- Catches drips under a drum pump's outlet, holds a can and drains into a tube.
- Datum: the drain tube's axis, under the tray's centre.
- Drain tube: M20 x 1.5, enters from one side, ends 20 mm from the centre with 20 mm of thread. It is the tray's only support and falls 3° away from it. Anaerobic sealant seals its thread and locks it against turning.
- Strainer: flat disc 162 mm across and 1.2 mm thick, underside at 37 mm. The can stands on it: 45 N.
- Lid: 170 mm across, lower edge at 44.5 mm when shut. Its hinge is an M5 bolt on the drain side, 101 mm out and 49 mm up, through a steel bracket 21 mm wide inside.
- The open lid must stop at 88°. The bracket's flat inner face, 10.5 mm from the bolt's axis, may rest on the tray over a width of 15 mm.
- Oil and diesel, under a roof.
- 8,000 a year.

The tray needs a bowl, a drain socket, a ledge and hinge knuckles. One A380 die casting gives all four, with a slide for the drain. It is then tapped, drilled through the knuckles and painted.

The bowl is 170 mm across with walls of about 2.5 mm, and its rim is at 44 mm. Its conical floor falls about 12° to the middle, so it still drains when the tube tilts it 3°. There a round-bottomed sump leads into the threaded socket, which has 23 mm of thread for the tube's 20 mm.

A ledge about 4 mm wide at 37 mm carries the strainer around its edge. From there the can's weight goes through the conical floor to the sump and the socket, since the tube is the only support.

Two knuckles, each 6 mm thick, stand 0.5 mm clear of the bracket's cheeks. Each ends in a sloped pad that the bracket meets face to face at 88°, which stops the lid without an extra piece.

CAD program (FreeCAD, mm):

```python
"""Tray."""

import FreeCAD as App
import Part
from FreeCAD import Vector
from math import cos, radians, sin, tan

DRAFT = 1.5
TUBE_D = 20
TUBE_TAP = 23
TRAY_D, TRAY_WALL, RIM_Z, RIM_TOP, CONE_Z, SUMP_W, SUMP_L, SUMP_BLEND = 170, 2.5, 34, 44, 17, 28, 40, 4
SLEEVE_DRAFT = 2.5  # on the inner end of the sleeve that takes the drain tube
LEDGE_Z = 37
HINGE_X, HINGE_Z, HINGE_HOLE, KNUCKLE_T, KNUCKLE_PLAY = -101, 49, 5.2, 6, 0.5
HEEL_Z = 38  # lower edge of the pads that stop the open lid
LID_H = 15
LID_GAP = 0.5
LID_OPEN = 88
BRACKET_T = 3
BRACKET_W = 27
TONGUE_W = 16
WEB_Z = RIM_TOP + LID_GAP + LID_H - HINGE_Z  # from the hinge to the bracket's web
HEEL_X = HINGE_X - (WEB_Z + (HINGE_Z - HEEL_Z) * cos(radians(LID_OPEN))) / sin(radians(LID_OPEN))
KNUCKLE_Y = BRACKET_W / 2 - BRACKET_T - KNUCKLE_PLAY - KNUCKLE_T / 2


def figure(points, up=Vector(0, 0, 1)):
    """A polygon; a third number rounds that corner."""
    corners = [Vector(p[0], 0, 0) + up * p[1] for p in points]
    starts, ends, arcs = [], [], []
    for i, corner in enumerate(corners):
        start = end = corner
        arc = None
        if len(points[i]) == 3:
            radius = points[i][2]
            back = (corners[i - 1] - corner).normalize()
            ahead = (corners[(i + 1) % len(corners)] - corner).normalize()
            half_angle = back.getAngle(ahead) / 2
            start = corner + back * (radius / tan(half_angle))
            end = corner + ahead * (radius / tan(half_angle))
            middle = corner + (back + ahead).normalize() * (radius / sin(half_angle) - radius)
            arc = Part.Arc(start, middle, end).toShape()
        starts.append(start)
        ends.append(end)
        arcs.append(arc)
    edges = []
    for i, arc in enumerate(arcs):
        edges.append(Part.LineSegment(ends[i - 1], starts[i]).toShape())
        if arc:
            edges.append(arc)
    return Part.Wire(edges)


def spun(points):
    """The solid of a half section (radius, height) about z."""
    return Part.Face(figure(points)).revolve(Vector(0, 0, 0), Vector(0, 0, 1), 360)


def slab(points, reach):
    """The solid of a section (x, z) that reaches equally far to both sides of y = 0."""
    section = Part.Face(figure(points).translated(Vector(0, -reach, 0)))
    return section.extrude(Vector(0, 2 * reach, 0))


def sump(half, mouth, floor):
    """A round-bottomed trough under the tray's middle, from x = mouth."""

    def outline(grow, z):
        x, y = mouth - grow, half + grow
        points = [(x, -y), (y, -y, y - 0.5), (y, y, y - 0.5), (x, y)]
        return figure(points, Vector(0, 1, 0)).translated(Vector(0, 0, z))

    height = RIM_Z - floor
    trough = Part.makeLoft([outline(0, floor), outline(height * tan(radians(DRAFT)), RIM_Z)], True, True)
    floor_edges = [
        e for e in trough.Edges
        if e.CenterOfMass.z < floor + 0.01 and e.CenterOfMass.x > mouth + 0.01
    ]
    return trough.makeFillet(half - 2, floor_edges)


# leaves a sleeve for the drain tube's thread
sleeve_x, sleeve_lean = TUBE_TAP - SUMP_L, SUMP_W * tan(radians(SLEEVE_DRAFT))
sleeve = Part.makeCylinder(SUMP_W / 2, 2 * SUMP_L, Vector(0, 0, 0), Vector(-1, 0, 0)).common(
    slab([
        (-3 * SUMP_L, -SUMP_W),
        (sleeve_x + sleeve_lean, -SUMP_W),
        (sleeve_x - sleeve_lean, SUMP_W),
        (-3 * SUMP_L, SUMP_W),
    ], SUMP_W)
)

r = TRAY_D / 2 - TRAY_WALL
tray_room = (
    sump(SUMP_W / 2 - 3.2, 3 - SUMP_L, 3.2 - SUMP_W / 2)
    .cut(sleeve)
    .fuse(spun([(0, CONE_Z + TRAY_WALL), (r - 5, LEDGE_Z - 1), (r - 4.8, LEDGE_Z), (r - 0.5, LEDGE_Z, 0.8), (r, RIM_TOP), (0, RIM_TOP)]))
)

# The drafted thickness of the two hinge knuckles.
wide = KNUCKLE_T / 2
narrow = wide - 20 * tan(radians(DRAFT))
knuckle_slabs = []
for y in (-KNUCKLE_Y, KNUCKLE_Y):
    section = Part.makePolygon([
        Vector(0, y - wide, RIM_TOP),
        Vector(0, y - narrow, RIM_TOP - 20),
        Vector(0, y + narrow, RIM_TOP - 20),
        Vector(0, y + wide, RIM_TOP),
        Vector(0, y + narrow, RIM_TOP + 20),
        Vector(0, y - narrow, RIM_TOP + 20),
        Vector(0, y - wide, RIM_TOP),
    ])
    knuckle_slabs.append(Part.Face(section).extrude(Vector(-TRAY_D, 0, 0)))

r, pad = TRAY_D / 2, TONGUE_W / 2 - KNUCKLE_PLAY
knuckles = slab([(HEEL_X - 2, HEEL_Z), (2 - r, HEEL_Z), (2 - r, RIM_TOP), (-r - 1.5, RIM_TOP),
                 (HINGE_X + 4, HINGE_Z + 6.5, 6), (HINGE_X - 5.5, HINGE_Z + 6.5, 6)], BRACKET_W)
# the open lid's bracket lies flat on the heel, whose two corners are cut at 45 degrees
heel_lean = 20 * tan(radians(90 - LID_OPEN))
for y, angle in ((0, 0), (-pad, 45), (pad, -45)):
    heel_block = slab([(0, 0), (TRAY_D, 0), (TRAY_D, 20), (heel_lean, 20)], TRAY_D)
    heel_block.Placement = App.Placement(Vector(HEEL_X, y, HEEL_Z), App.Rotation(Vector(0, 0, 1), angle))
    knuckles = knuckles.common(heel_block)
knuckles = knuckles.common(Part.makeCompound(knuckle_slabs))

tray = (
    knuckles
    .fuse(spun([(0, CONE_Z), (r - 0.6, RIM_Z, 1.5), (r, RIM_TOP), (0, RIM_TOP)]))
    .fuse(sump(SUMP_W / 2, -SUMP_L, -SUMP_W / 2).cut(spun([(0, CONE_Z + 1), (r, RIM_Z + 1), (0, RIM_Z + 1)])))
)
# the seam between the sump and the cone
seam_box = App.BoundBox(-SUMP_L - 6, -SUMP_W, CONE_Z + 1, SUMP_W, SUMP_W, RIM_Z - 4)
tray = tray.makeFillet(SUMP_BLEND, [e for e in tray.Edges if seam_box.isInside(e.BoundBox)])

# a flat where the gate is trimmed off
tray = tray.fuse(Part.makeBox(2, 14, 3, Vector(r - 2, -7, RIM_TOP - 3)))
tray = tray.cut(tray_room)

tube_bore = Part.makeCylinder(TUBE_D / 2, TUBE_TAP + 2, Vector(TUBE_TAP + 1 - SUMP_L, 0, 0), Vector(-1, 0, 0))
hinge_bore = Part.makeCylinder(HINGE_HOLE / 2, 2 * BRACKET_W, Vector(HINGE_X, -BRACKET_W, HINGE_Z), Vector(0, 1, 0))

result = tray.cut(tube_bore).cut(hinge_bore).removeSplitter()
Part.show(result)
```
